This insulator braces eight wire contacts in an RJ45 jack and latches the jack into its panel. In mm: y back from the jack's front, x and z from its axis.

- Body bore 13 x 12, entered from behind; side windows y 12.4 to 14.3, z ±2.5. Hold a circuit board with its rear face at y 12.8. The soldered tails of the plug's spring contacts stand 0.4 out of that face, at z 2.2 and 5.2 and up to x ±3.8.
- Contacts 1.9 x 0.4, at x ±1.55 and ±4.15, z ±3.7, tips y 20.3.
- A wire cap seats at y 17.1. Its keyways start at x ±4, one 1.4 high and one 2.0; guide it for 5 mm.
- The body's top is open behind y 15.95. Above it, z 8, there is room between x ±5.25, but only ±4.3 from y 14 to 17.55.
- Two hinged jaws shut over the body's rear. Their cheeks' inner faces lie at x ±6.5, and the upper one's roof begins at y 17.4, with its underside at z 9.4.
- Panel: y 8 to 9.5, opening's upper edge z 11.3. Resist 40 N rearward; release by finger under 15 N.
- V-0, -10 to 60 °C. Yearly: 500,000.

One PC V0 moulding does both jobs, which saves a separate latch spring. Acetal would flex well but doesn't reach V-0.

A thin frame bears on the board, and barbs 4.4 high snap into the windows. Towers with funnelled slots find the contacts and brace them. Two guides, 1.2 and 1.8 high, let the cap on only one way round.

The latch arm runs forward from a post behind the body's top. It is 7.8 wide at the root, to pass the narrow place, and 10.3 at the front. Its land stands 0.4 above the panel's edge, so it stays pressed there, and its teeth then overlap the sheet by 0.65.

With a root 1.15 thick and 10 of length, stiffness is 3 x 2,300 x 0.99 / 10³ = 6.8 N/mm. Release needs up to 1.4 at the lip, under 10 N.

The part in CadQuery (millimetres):

```python
"""IDC block."""

from math import copysign
import cadquery as cq

DRAFT = 0.5
WALL, PLASTIC, PLAY, SNAP_PLAY = 0.75, 1, 0.05, 0.2
FACE_W = 14.5
FACE_H = 16
BORE_W = FACE_W - 2 * WALL
WINDOW_Y = 12.4
WINDOW_L = 1.9
EAR_ROOT = 6
PANEL_Y = 8
PANEL_T = 1.6
PANEL_BACK, TOOTH_Y = PANEL_Y + PANEL_T, PANEL_Y - SNAP_PLAY
WEB_X = 4.3
WEB_Y = 14
GAP = 0.15
BOARD_Y = 11.6
BOARD_T = 1.2
TAIL_OUT = 0.4
BOARD_BACK = BOARD_Y + BOARD_T
CHANNEL_W = 8.2
IDC_T = 0.4
IDC_W = 1.9
IDC_X, IDC_Z = (-4.15, -1.55, 1.55, 4.15), 3.7  # a pair in each quadrant
IDC_AT = [(x, z) for z in (IDC_Z, -IDC_Z) for x in IDC_X]
BLOCK_Y, BLOCK_END, SNAP_H, SNAP_L, SPINE_W, TOWER_Y, TOWER_Z, FUNNEL = 16, 17.1, 0.4, 4.4, 9.2, 14.8, 2.4, 0.3
BLOCK_W, BLOCK_H = BORE_W - 2 * PLAY, 2 * (EAR_ROOT - PLAY)
CATCH_BACK = WINDOW_Y + WINDOW_L - 2 * PLAY
FRAME_X, FRAME_Z = BLOCK_W / 2 - PLASTIC - PLAY, BLOCK_H / 2 - PLASTIC - PLAY
GUIDE_X, GUIDE_END, GUIDES_H, GUIDE_LEAD = 4.1, 22.7, (1.2, 1.8), 0.4
LATCH_W, LATCH_ROOT_W, LAND_Z, KNEE_Y, KNEE_Z = 10.3, 7.8, 11.7, 13.9, 10.1
LATCH_ROOT_T, LATCH_ROOT_Z, LATCH_END = 1.15, 10, BLOCK_Y + 1.4
LIP_Y, LIP_Z, LIP_T, LIP_TOP, TOOTH_W, TOOTH_TOP, TOOTH_FLAT = 5.5, 10.4, 0.25, 11.9, 3, 12.35, 0.15
RAMP_BEND = (6.4, 11.75)  # the ramp begins under the swing of the opening's edge, and flattens as the latch bends


def across(y):
    """The plane across the plug's axis at y; its normal points to the front."""
    return cq.Workplane("XZ", origin=(0, y, 0))


def latch_plan():
    """The latch's sides: behind the panel they narrow, to pass between the body's webs."""
    side = [(LATCH_W / 2, LIP_Y), (LATCH_W / 2 - PLAY, PANEL_BACK), (WEB_X - GAP, WEB_Y - 2), (LATCH_ROOT_W / 2, LATCH_END)]
    return cq.Workplane("XY").polyline(side + [(-x, y) for x, y in side[::-1]]).close().extrude(FACE_H)


# keystone latch; a high arm on a stout post keeps a pull on the jack from drawing its teeth down
latch = (
    cq.Workplane("YZ")
    .polyline([
        (LATCH_END, BLOCK_H / 2), (LATCH_END, LATCH_ROOT_Z), (KNEE_Y, KNEE_Z), (PANEL_BACK, LAND_Z),
        (TOOTH_Y, LAND_Z), (TOOTH_Y, TOOTH_TOP), (TOOTH_Y - TOOTH_FLAT, TOOTH_TOP), RAMP_BEND,
        (LIP_Y, LIP_Z + LIP_T), (LIP_Y, LIP_Z), (PANEL_BACK + 0.7, LIP_Z - PLAY),
        (KNEE_Y - GAP, KNEE_Z - LATCH_ROOT_T + PLAY), (BLOCK_Y, LATCH_ROOT_Z - LATCH_ROOT_T), (BLOCK_Y, BLOCK_H / 2),
    ])
    .close()
    .extrude(LATCH_W, both=True)
)
for y, z, r in (
    (LATCH_END, LATCH_ROOT_Z, 1.4),
    (KNEE_Y, KNEE_Z, 2),
    (*RAMP_BEND, 5),
    (KNEE_Y - GAP, KNEE_Z - LATCH_ROOT_T + PLAY, 3),
    (BLOCK_Y, LATCH_ROOT_Z - LATCH_ROOT_T, 0.5),
):
    latch = latch.edges(cq.selectors.NearestToPointSelector((0, y, z))).fillet(r)
latch = latch.intersect(latch_plan())

# thumb notch between its two teeth
latch = latch.cut(
    across(PANEL_Y)
    .moveTo(0, (LIP_TOP + FACE_H) / 2)
    .rect(LATCH_W - 2 * TOOTH_W, FACE_H - LIP_TOP)
    .extrude(PANEL_Y)
)

# springy frame that traps the board
block = across(BLOCK_Y).rect(BLOCK_W, BLOCK_H).extrude(BLOCK_Y - BOARD_BACK, taper=DRAFT)
block = block.cut(across(BOARD_BACK).rect(2 * FRAME_X, 2 * FRAME_Z).extrude(BOARD_BACK - BLOCK_Y, taper=DRAFT))

# only two spines join it to the floor
side_x = (SPINE_W / 2 + BLOCK_W) / 2
block = block.cut(
    across(CATCH_BACK)
    .pushPoints([(-side_x, 0), (side_x, 0)])
    .rect(BLOCK_W - SPINE_W / 2, BLOCK_H)
    .extrude(CATCH_BACK - BLOCK_Y)
)

# lead-ins for the jaws' cheeks
block = block.cut(
    cq.Workplane("XY")
    .polyline([(BLOCK_W / 2 - 0.3, CATCH_BACK), (BLOCK_W / 2, CATCH_BACK), (BLOCK_W / 2, CATCH_BACK - 0.4)])
    .close()
    .extrude(BLOCK_H, both=True)
    .mirror("YZ", union=True)
)

# floor, which carries the latch
block = (
    block
    .union(across(BLOCK_Y).rect(2 * (FRAME_X - GAP), 2 * (FRAME_Z - GAP)).extrude(BLOCK_Y - BLOCK_END))
    .union(across(BLOCK_Y).rect(SPINE_W, BLOCK_H).extrude(BLOCK_Y - BLOCK_END))
    .union(latch)
)

# room for the soldered tails of the plug's spring contacts
block = block.cut(across(BOARD_BACK).moveTo(0, BLOCK_H / 4).rect(CHANNEL_W, BLOCK_H / 2).extrude(-2 * TAIL_OUT))

# towers that brace the blades
towers = (
    across(BLOCK_Y).rect(SPINE_W, BLOCK_H - PLASTIC).extrude(BLOCK_Y - TOWER_Y)
    .cut(across(BLOCK_Y).rect(SPINE_W, 2 * TOWER_Z).extrude(BLOCK_Y - TOWER_Y))
)
block = block.union(towers)

slot = IDC_T / 2 + PLAY
for x, z in IDC_AT:  # slots, with funnels that find the blades; the outer ones are open at the side
    block = block.cut(
        cq.Workplane("YZ", origin=(x - copysign(IDC_W / 2 + PLAY, x), 0, 0))
        .polyline([
            (BLOCK_END, z - slot), (TOWER_Y + 2 * FUNNEL, z - slot), (TOWER_Y, z - slot - FUNNEL),
            (TOWER_Y, z + slot + FUNNEL), (TOWER_Y + 2 * FUNNEL, z + slot), (BLOCK_END, z + slot),
        ])
        .close()
        .extrude(copysign(IDC_W + 2 * PLAY + (GAP if abs(x) == IDC_X[-1] else 0), x))
    )

# barbs in the body's windows
root, crest = BLOCK_W / 2 - PLAY, BLOCK_W / 2 + SNAP_H
block = block.union(
    cq.Workplane("XY")
    .polyline([(root, BOARD_BACK), (crest, CATCH_BACK - 0.4), (crest, CATCH_BACK), (root - 0.5, CATCH_BACK)])
    .close()
    .extrude(SNAP_L / 2, both=True)
    .mirror("YZ", union=True)
)

for s, h in zip((-1, 1), GUIDES_H):  # guides of two widths key the cap
    block = block.union(
        across(BLOCK_END)
        .moveTo(s * (GUIDE_X + FRAME_X - GAP) / 2, 0)
        .rect(FRAME_X - GAP - GUIDE_X, h)
        .extrude(BLOCK_END - GUIDE_END, taper=DRAFT)
    )
block = (
    block.faces(">Y").edges()
    .filter(lambda e: abs(e.Center().x) < FRAME_X - 2 * GAP)
    .chamfer(GUIDE_LEAD)
)

result = block
```
